Each track frame of our carrier has a 120 x 60 mm beam with an upright side plate on either flank; please design that plate. Datum: the beam's centre height at mid-machine, x forward. The beam runs from x -425 to 400.

The plate holds one end of five roller axles with M16 threaded ends. Four are 99 mm below datum at x ±99 and ±297; one is 91 mm above at x -85. Each roller arrives complete with bearings on its axle. One bottom roller may carry 7.4 kN, shared by two plates; the top one carries only the track's weight.

50 mm square cross tubes butt on the plate at x -400 and 375, 25 mm below datum. A 19 mm thick tensioning block stands on the beam from x 376 to 395, up to z 91, and needs staying sideways. The belt's inside runs at z -145 and 137. Mud and water everywhere. 480 a year.

Because the rollers come complete on their axles, closed holes are out. Each axle slides into a slot 16.4 mm wide, open away from the beam. Ground load pushes the lower axles up into their slots' ends, and the track's weight pushes the upper one down, so the nuts only clamp.

Half of 7.4 kN on 16 x 4.76 mm is 49 MPa of bearing pressure, which 4.76 mm S235 takes easily. One laser cut makes outline and slots together, so the axles' pitch needs no later drilling.

Ears carry the slots. They start 96 mm wide at the beam's edge, taper to about 50 mm at the tip, and end 24 mm past each axle, about 22 mm short of the belt. Between the ears the lower edge lies 65 mm below datum, 15 mm under the cross tubes, which leaves room for their welds. At the front a horn rises to z 91 beside the tensioning block and stays it.

CAD program (FreeCAD, mm):

```python
"""Cheek, the beam's side plate. The outline's X and Y are the machine's x and z, with z from the ground: the brief's datum lies at AXLE_Z, 183 up. The load presses each axle into the end of its slot; the horn at the front stays the tensioning block (LUG)."""

import math

import FreeCAD as App
import Part
from FreeCAD import Vector

CHEEK_T = 4.76
LUG_T = 19.05
EDGE_BREAK = 0.3  # on the cut edges that a hand meets; pieces too large to tumble are brushed to it before the coat
CROSS = 50
CROSS_X = (-400, 375)
NOSE_X = CROSS_X[1] + CROSS / 2
PITCH = 72
TRACK_OUT = 175
WHEEL_LIFT = 8
AXLE_Z = TRACK_OUT + WHEEL_LIFT
TRACK_IN = 137
BEAM_H = 60
BEAM_X = (CROSS_X[0] - CROSS / 2, NOSE_X)
BEAM_TOP = AXLE_Z + BEAM_H / 2
CHEEK_X, CHEEK_BOTTOM, EAR_R, EAR_ROOT = (-445, 460), 118, 24, 48
ROLLER_D = 92
ROLLER_X, ROLLER_Z = [(k - 1.5) * 2.75 * PITCH for k in range(4)], TRACK_OUT - TRACK_IN + ROLLER_D / 2  # the belt has a steel core every PITCH, and no two rollers meet one at once
ROLLER_AT = [(x, ROLLER_Z) for x in ROLLER_X] + [(-85, AXLE_Z + TRACK_IN - ROLLER_D / 2)]
AXLE_THREAD = 16
LUG_TOP = BEAM_TOP + 61
LUG_X = BEAM_X[1] - 5 - LUG_T


def outline_edges(part):
    """The edges round a piece's faces that lie parallel to XY, without those of their holes."""
    return [edge for face in part.Faces if abs(face.normalAt(0, 0).z) > 0.999 for edge in face.OuterWire.Edges]


def upright_edges(part):
    """The edges that run through the plate's thickness."""
    return [edge for edge in part.Edges if edge.BoundBox.ZLength > CHEEK_T / 2]


def plate(points):
    """A plate of the cheek's thickness with the given corners."""
    corners = [Vector(x, y, 0) for x, y in points]
    return Part.Face(Part.makePolygon(corners + corners[:1])).extrude(Vector(0, 0, CHEEK_T))


back, front = CHEEK_X
part = plate([(back, CHEEK_BOTTOM), (front, CHEEK_BOTTOM), (front, BEAM_TOP), (BEAM_X[1], LUG_TOP), (LUG_X, LUG_TOP), (LUG_X, BEAM_TOP), (back, BEAM_TOP)])
part = part.makeFillet(20, [e for e in upright_edges(part) if e.CenterOfMass.y < AXLE_Z])
part = part.makeFillet(5, [e for e in upright_edges(part) if e.CenterOfMass.y > AXLE_Z])

ears, slots = [], []
for x, z in ROLLER_AT:
    way = 1 if z > AXLE_Z else -1
    root, tip = AXLE_Z + way * BEAM_H / 2, z + way * EAR_R
    half_tip = EAR_ROOT - abs(tip - root) / math.tan(math.radians(76))
    ear = plate([(x - EAR_ROOT, root), (x + EAR_ROOT, root), (x + half_tip, tip), (x - half_tip, tip)])
    ears.append(ear.makeFillet(12, [e for e in upright_edges(ear) if abs(e.CenterOfMass.y - tip) < 0.1]))

    r = (AXLE_THREAD + 0.4) / 2
    mouth = tip + way * EAR_R
    left, right = Vector(x - r, z, 0), Vector(x + r, z, 0)
    end = Part.Arc(left, Vector(x, z - way * r, 0), right).toShape()
    sides = Part.makePolygon([right, Vector(x + r, mouth, 0), Vector(x - r, mouth, 0), left])
    slots.append(Part.Face(Part.Wire([end] + sides.Edges)).extrude(Vector(0, 0, CHEEK_T)))

part = part.multiFuse(ears).removeSplitter()
part = part.cut(slots).removeSplitter()
part = part.makeChamfer(EDGE_BREAK, outline_edges(part))

result = part
Part.show(result)
```
